Each end of a camera crane's upper arm turns on two sealed ball bearings, 20 x 42 x 12, which need a common housing. Two housings are required. The arm's blocks close round a cylinder of 55 mm diameter and 84 mm length, and the bearings must end flush with its faces. Between the inner rings lies a loose distance tube, 35.5 mm across and 60 mm long. The housing has to keep that tube roughly in line so that the axle finds its way through. A 6 mm pin in the arm's block points at the middle of the cylinder and may enter it by 4 mm. The pivot carries up to 2 kN, swings slowly through 62° and must have no play.

Play here would show at the camera, so each bearing gets a press seat of 41.98 mm, 12 mm deep. The bearing centres end up 72 mm apart, as far as the length allows.

Between the seats the bore is 36 mm. That leaves a 3 mm shoulder behind each outer ring and keeps the distance tube within 0.25 mm of the axis.

Squeezing the sleeve in its blocks would distort the seats. I turn it to 54.95 mm, 0.05 mm under the blocks' seat, and bond it in with retaining compound. A blind 6 mm hole at mid-length, 5 mm deep plus the drill's point, takes the locating pin without breaking into the bore.

It is turned from aluminium bar. One seat is bored with the outside; the other follows in soft jaws, which grip the finished diameter and keep the two in line.

The model, in build123d:

```python
"""Pivot sleeve."""

from build123d import *

ARM_D = 55
HUB_W, HUB_BEARING, HUB_BORE = 84, 12, 36  # bearings 6004
SLEEVE_PLAY, LOCATING_PIN, SLEEVE_PIN = 0.05, 6, 4  # the sleeves are bonded in, not squeezed; pins set the arm's length
BEARINGS = {"6200": (10, 16.4, 30, 9), "6004": (20, 27, 42, 12), "7001": (12, 17.1, 28, 8), "6805": (25, 28.8, 37, 7), "6804": (20, 23.8, 32, 7), "7000": (10, 15.1, 26, 8), "688": (8, 10.6, 16, 5)}  # bore, inner ring, outside, width
PRESS = 0.02  # off the seat of a bearing's outer ring: N7
UP = (0, 0, 1)
DOWN = (0, 0, -1)
EAST = (1, 0, 0)
NORTH = (0, 1, 0)
UNDER = (Align.CENTER, Align.CENTER, Align.MAX)


def at(origin, z=UP, x=None):
    """A place, with the directions of its z and x."""
    if x is None:
        x = NORTH if abs(Vector(z).normalized().X) > 0.9 else Vector(EAST) - Vector(z).normalized() * Vector(z).normalized().X
    return Plane(origin, x_dir=x, z_dir=z).location


def drilled(d, depth, *places):
    """Holes that run against each place's z."""
    with Locations(*places):
        Cylinder(d / 2, depth, align=UNDER, mode=Mode.SUBTRACT)


def pointed(d, depth, *places):
    """Blind holes that end in the drill's point."""
    drilled(d, depth, *places)
    with Locations(*[place * Pos(0, 0, -depth) for place in places]):
        Cone(0, d / 2, 0.3 * d, align=UNDER, mode=Mode.SUBTRACT)


def turned(*steps, start=0, bore=0, edge=0.5):
    """Steps of (diameter, length) along z, with the ends' edges broken."""
    points, z = [], start
    for d, length in steps:
        points += [(d / 2, z), (d / 2, z + length)]
        z += length
    if edge:
        points = [(points[0][0] - edge, start), (points[0][0], start + edge), *points[1:-1], (points[-1][0], z - edge), (points[-1][0] - edge, z)]
    with BuildSketch(Plane.XZ) as section:
        Polygon((bore / 2, start), *points, (bore / 2, z), align=None)
    revolve(section.sketch, Axis.Z)


def seat(d, depth, *places, edge=0.4):
    """Bores with a lead-in."""
    drilled(d, depth, *places)
    with Locations(*places):
        Cone(d / 2, d / 2 + edge, edge, align=UNDER, mode=Mode.SUBTRACT)


def bored(d, z, depth, way=UP, edge=0.4):
    """A seat on the z axis."""
    seat(d, depth, at((0, 0, z), way), edge=edge)


HUB_SEAT, YOKE_SEAT, WORM_SEAT, PINION_SEAT = (round(BEARINGS[size][2] - PRESS, 2) for size in ("6004", "6805", "7000", "6804"))

with BuildPart() as sleeve:
    turned((ARM_D - SLEEVE_PLAY, HUB_W), bore=HUB_BORE)
    pointed(LOCATING_PIN, SLEEVE_PIN + 1, at((0, ARM_D / 2, HUB_W / 2), NORTH))
    bored(HUB_SEAT, HUB_W, HUB_BEARING)
    bored(HUB_SEAT, 0, HUB_BEARING, DOWN)

result = sleeve.part
```
